Design the small post that carries an air nozzle beside a soldering robot's cleaning box, 400 a year.

- Below, it stands in a vertical 5.1 mm bore through a block 9 mm thick, and an M3 screw presses on it from the side. The fitter slides and turns it to aim the jet.
- The nozzle is a straight 4 mm tube. It crosses the post's axis 13 mm above the block and dips 10° from level. It must slide lengthwise and lock with an M3 screw from above. Its front end goes through a slot 8 mm wide in the box's wall, 26 mm from the post's axis; the slot's lower end is 4 mm above the block. The hose joins the nozzle 42 mm behind the post's axis, measured along the tube.
- The height must be adjustable by 5 mm both ways.

The jet's push is about 2 N, but a snagged hose may pull sideways on the nozzle with 20 N. Flux fumes settle on everything here.

A pin with a thicker head does both jobs, and both are round, so it is turned from bar. Stainless 303 cuts freely and needs no coating against flux.

The pin is 5 mm across and 35 mm long. From the set height it can drop 8 mm before the head meets the block, and rise 18 mm before its end enters the bore, so the post itself allows the 5 mm asked for both ways. The slot in the box's wall does not: there the tube's axis is 26 x tan 10° = 4.6 mm lower than at the post, its underside is about 6.4 mm above the block, and it meets the slot's lower end after a drop of little over 2 mm. The box's designer is therefore asked to cut the slot 4 mm deeper, level with the block's top. With the post 5 mm down, the tube then clears the slot's lower end by a little over 1 mm, and the post itself needs no change.

The head is 10 mm across and 11.5 mm high. Its 4.1 mm cross hole is drilled at 10° in a jig, so the dip is built in and only height and direction remain to be set. Above the hole, about 4.4 mm of metal takes the M3 thread for the locking screw.

With the post raised 5 mm, the hose's end of the nozzle is 18 + 42 x sin 10° = 25.3 mm above the block and 42 x cos 10° = 41.4 mm behind the post. A 20 N pull sideways there bends the 5 mm pin with 506 N mm, or 41 MPa, and twists it with 828 N mm, or 34 MPa in shear. Together that is about 71 MPa, far below yield. To keep the post from turning, at a friction of 0.15, the side screw must press with 828 / (2 x 0.15 x 2.5) = 1.1 kN, which about 0.7 N m on an M3 screw gives.

The model, in build123d:

```python
"""Nozzle post. Origin: where the nozzle crosses the post's axis, 13 above the block; Z is up, and the nozzle dips toward +X."""

from build123d import *

RIGHT = (1, 0, 0)
UP = (0, 0, 1)
CUT = Mode.SUBTRACT


class Spots:
    """A pattern of holes: their mouths, and the way that the face looks."""

    def __init__(self, way, points):
        self.way, self.points = Vector(way), [Vector(p) for p in points]

    def deeper(self, depth):
        return Spots(self.way, [p - self.way * depth for p in self.points])

    def opposite(self, depth):
        """The same holes from the far face of a wall."""
        return Spots(-self.way, self.deeper(depth).points)

    def on(self, *frames):
        """The pattern as it lies in the frames' parent."""
        way = Plane(frames[0]).from_local_coords(self.way) - frames[0].position
        return Spots(way, [Plane(f).from_local_coords(p) for f in frames for p in self.points])

    def seats(self, *frames):
        return [f * Location(Plane(p, z_dir=self.way)) for f in frames or [Location()] for p in self.points]


ROD_D = 5
SWIVEL_HEAD = (10, -5, 6.5)
NEEDLE_D = 4
NOZZLE_POST_LONG = 40
NOZZLE_DIP = 10


def holes(spots, d, depth, mode=CUT):
    with Locations(*spots.seats()):
        Cylinder(d / 2, depth, align=(Align.CENTER, Align.CENTER, Align.MAX), mode=mode)


def turned(profile, mode=Mode.ADD):
    """Revolves a list of (diameter, z) about Z."""
    with BuildSketch(Plane.XZ) as s:
        Polygon(*[(d / 2, z) for d, z in profile], align=None)
    revolve(s.sketch, Axis.Z, mode=mode)


def axis(at, way=UP):
    return Spots(way, [at.position if isinstance(at, Location) else at])


def swivel_profile(long):
    d, low, top = SWIVEL_HEAD
    return [(0, -long), (ROD_D - 1, -long), (ROD_D, 0.5 - long), (ROD_D, low), (d, low), (d, top - 0.5), (d - 1, top), (0, top)]


long = NOZZLE_POST_LONG
dip = NOZZLE_DIP

d, _, top = SWIVEL_HEAD
with BuildPart() as p:
    turned(swivel_profile(long))
    holes(axis((d, 0, 0), RIGHT).on(Rot(0, dip, 0)), NEEDLE_D + 0.1, 2 * d)
    holes(axis((0, 0, top)), 3, top)

result = p.part
```
